A servo rotor turning at up to 4,000 rpm needs metal at each end that we can drill away to balance it. The same piece should close off the ends of the magnets, which are bonded to it.

Take the end face of the rotor's steel pack as datum. The shaft seat is 22.03 mm in diameter. At the front a shaft collar stands 4 mm from the pack, and the piece fills that gap. At the rear the seat runs on for 5 mm. The magnets lie between 18.8 mm from the axis and a 44.4 mm outer circle, with alternating poles. The stator's bore is 46 mm.

It must stay tight on the shaft with the rotor at 100 °C, and it must not bridge the magnets' flux. Two go on each rotor, 10,000 a year, the same piece at both ends.

Steel across the magnets' ends would short their flux from pole to pole, so the ring is aluminium. 7075 has the strength to stay elastic under a shrink fit.

It is a plain ring, turned and parted from tube: 44 mm outside, 4 mm thick. The thickness fills the gap at the collar and fits the 5 mm seat at the rear. The outside stays just under the magnets' 44.4 mm circle, so it backs most of their end faces and keeps 1 mm from the stator's bore.

Aluminium grows away from a steel shaft when warm. The bore is therefore 21.97 mm, 0.06 mm tight when cold. Over 80 K it loses about 0.02 mm, and 0.04 mm is left to hold it.

Each ring weighs about 13 g, most of it far from the axis, where a shallow drilling corrects most. All edges have 0.5 mm chamfers, so either face can go first.

CAD program (FreeCAD, mm):

```python
"""Balance ring."""

import FreeCAD as App
import Part
from FreeCAD import Vector

PRESS = 0.03  # rotor laminations on the shaft
LEAD = 0.5  # lead-in chamfer
CORE_BORE = 22
BALANCE_D, BALANCE_T = 44, 4
BALANCE_BORE_D = CORE_BORE - PRESS  # shrunk on 0.06 tight, of which 0.04 is left at 100 C

ring = Part.makeCylinder(BALANCE_D / 2, BALANCE_T)
ring = ring.cut(Part.makeCylinder(BALANCE_BORE_D / 2, BALANCE_T + 2, Vector(0, 0, -1)))
ring = ring.makeChamfer(LEAD, [e for e in ring.Edges if isinstance(e.Curve, Part.Circle)])

result = ring
Part.show(result)
```
